Wires pass up through the middle of a welding robot's vertical joint, and the joint is full of grease. Design the liner that keeps the two apart.

Heights are from the top face of the base's deck.
- Deck: a 44.96 mm bore from 14 to 4.2 mm below the face, then a 51 mm recess up to it, whose mouth holds an O-ring.
- Reducer, bolted on afterwards: 48 mm bore, bottom at 0.
- Gear hub: 48 mm bore, spinning round the liner at up to 1,105 rpm.
- Lip seal for a 45 mm shaft, from 106.5 to 113.5 mm. It turns ±170° with the turret.
- Turret floor at 119 mm, with a 47 mm hole.
- A bought push-in edge bush for a 39 mm bore goes into each mouth. Its lip is 45 mm across.

The wires twist inside. We need 1,500 a year.

The seal decides the material: its lip needs a smooth track that lasts, and would wear a groove in soft steel. So I use C45 steel, turned from tube, induction-hardened about 1 mm deep to at least 45 HRC from 104 to 116 mm, ground to 45 mm, then blackened. The same diameter presses into the deck with 0.04 mm of interference over nearly 10 mm.

A press fit alone could creep under grease and twisting wires. A collar 50 mm across and 4 mm thick therefore lies in the recess, 0.2 mm below the deck's face. The reducer's 48 mm bore cannot pass over it, so the liner is trapped.

The 39 mm bore suits the bushes and leaves a 3 mm wall. Outside, 1.5 mm stays free to the spinning hub. The liner is 137 mm long and ends 3 mm above the turret's floor, so that dirt lying there does not run in. Both mouths flare by 0.5 mm on the radius, which lets the bushes enter.

The seal's lip slides over the top edge as the turret comes down. A 0.4 mm chamfer would leave that edge 44.2 mm across, wider than the free lip, and could cut or fold it. The top 4 mm therefore taper to 41.5 mm, the usual lead-in for a 45 mm shaft, with polished edges. This is why the flares are small: at 1.8 mm the mouth alone would be 42.6 mm across. At 0.5 mm a rim 0.75 mm wide is left, on which the bush's lip rests. The taper begins 118 mm above the deck, clear of the seal's track. For fitting, the lip is greased and the turret lowered centred on the liner. The upper bush goes in only afterwards, as its 45 mm lip would overhang the taper.

The part in CadQuery (millimetres):

```python
"""The liner in the robot's vertical joint. z = 0 is the underside of the base, so the deck's top face lies at z = 40."""

import cadquery as cq

DECK_UNDER, DECK_Z = 26, 40
TUBE_D, TUBE_BORE, TUBE_TOP, TUBE_COLLAR = 45, 39, 162, (50, 4)
TUBE_LEAD = (41.5, 4)  # the taper over which the seal's lip slides on: diameter at the top, length


def flared(outside, bore, start, end, by=0.5):
    """A sleeve's profile with both mouths flared, so that the bushes enter."""
    r = bore / 2
    flare = [(by, 0), (by / 3, 0.7 * by), (0, 2.2 * by)]
    return outside + [(r + u, end - v) for u, v in flare] + [(r + u, start + v) for u, v in flare[::-1]]


TUBE_START = DECK_UNDER - 1
size = 0.4  # chamfer of the outer corners
r, collar_r = TUBE_D / 2, TUBE_COLLAR[0] / 2
collar_top = DECK_Z - 0.2
collar_under = collar_top - TUBE_COLLAR[1]

TUBE = flared(
    [
        (r - size, TUBE_START),
        (r, TUBE_START + size),
        (r, collar_under),
        (collar_r - size, collar_under),
        (collar_r, collar_under + size),
        (collar_r, collar_top - size),
        (collar_r - size, collar_top),
        (r, collar_top),
        (r, TUBE_TOP - TUBE_LEAD[1]),
        (TUBE_LEAD[0] / 2, TUBE_TOP),
    ],
    TUBE_BORE,
    TUBE_START,
    TUBE_TOP,
)

result = cq.Workplane("XZ").polyline(TUBE).close().revolve(360, (0, 0, 0), (0, 1, 0))
```
